A robot drives onto its dock's ramp and charges through two spring contacts; this is one of them. It carries 0.6 A at 19 V. Total 300,000 a year.

Datum: the dock's back edge and underside, x toward the back. The ramp's roof has its lower face at z 5. A slot in it, 7 mm wide, runs from x −112 to −75. The robot's pad is 18 mm long, with its underside at z 10.6, and its middle stops anywhere from x −93 to −85.

The contact is held under the roof by a 2.2 mm screw at x −28, and a stiff support backs it from there to x −46. A lead is soldered on near x −19. It should press with about 1 N, stay put when nothing is docked, and survive daily use on a damp floor.

Spring and conductor in one suggests phosphor bronze strip, stamped, bent and nickel plated against corrosion. It is 6 mm wide and 0.6 mm thick.

From the support the strip runs flat, then rises through the slot to a crest whose top is at z 12.6 when free. The pad holds it 2.0 mm lower. The free length up to the crest is 39 mm: 3 × 110,000 × 0.108 / 39³ = 0.6 N/mm, so the force is 1.2 N. Bending stress at the support is about 130 MPa, low for this bronze.

The crest is 21 mm long, because the pad does not always stop in the same place.

Its far end turns down into a toe that hooks under the roof. The toe is bent 0.3 mm too high, so it rests there under slight load and the contact cannot rattle or be pulled up. Bends have an inner radius of 1.2 mm, twice the thickness, to avoid cracks.

The part in CadQuery (millimetres):

```python
"""Dock contact."""

from math import atan2, cos, degrees, radians, sin
import cadquery as cq

THIN = 2.0
CLEAR_S = 2.4
DOCK_BASE = 7
CONTACT_ROOT_Y, CONTACT_CREST = -28, (-106, -85)  # the crest runs on under the pad until the bumper meets the dock


def polar(r, angle, centre=(0, 0)):
    return (centre[0] + r * cos(radians(angle)), centre[1] + r * sin(radians(angle)))


def bent_strip(path, t, r, width):
    """A strip of thickness t that lies left of a path in x and z, with bends of inner radius r."""
    ways = [atan2(b[1] - a[1], b[0] - a[0]) for a, b in zip(path, path[1:])]
    near, far = [], []
    for k, (x, z) in enumerate(path):
        before, after = ways[max(k - 1, 0)], ways[min(k, len(ways) - 1)]
        turn = after - before
        near.append((x, z, 0 if not turn else r + t if turn > 0 else r))
        far.append((*polar(t / cos(turn / 2), degrees(before + turn / 2) + 90, (x, z)), 0 if not turn else r if turn > 0 else r + t))
    corners = near + far[::-1]
    strip = cq.Workplane("XZ").polyline([c[:2] for c in corners]).close().extrude(width / 2, both=True)
    for x, z, radius in corners:
        if radius:
            strip = strip.edges(cq.selectors.NearestToPointSelector((x, 0, z))).fillet(radius)
    return strip


CONTACT_T, CONTACT_W, CONTACT_BEND, CONTACT_PRELOAD, CREST_Z = 0.6, 6, 1.2, 0.3, 12
TAIL_Z = DOCK_BASE - THIN - CONTACT_T
CONTACT_PATH = [(CONTACT_CREST[0] - 8, TAIL_Z + CONTACT_PRELOAD), (CONTACT_CREST[0] - 4.2, TAIL_Z + CONTACT_PRELOAD), (CONTACT_CREST[0], CREST_Z), (CONTACT_CREST[1], CREST_Z),
                (CONTACT_CREST[1] + 7, TAIL_Z), (CONTACT_ROOT_Y + 11, TAIL_Z)]

# x runs toward the dock's back
result = bent_strip(CONTACT_PATH, CONTACT_T, CONTACT_BEND, CONTACT_W).cut(
    cq.Workplane("XY").center(CONTACT_ROOT_Y, 0).circle(CLEAR_S / 2).extrude(9)
)
```
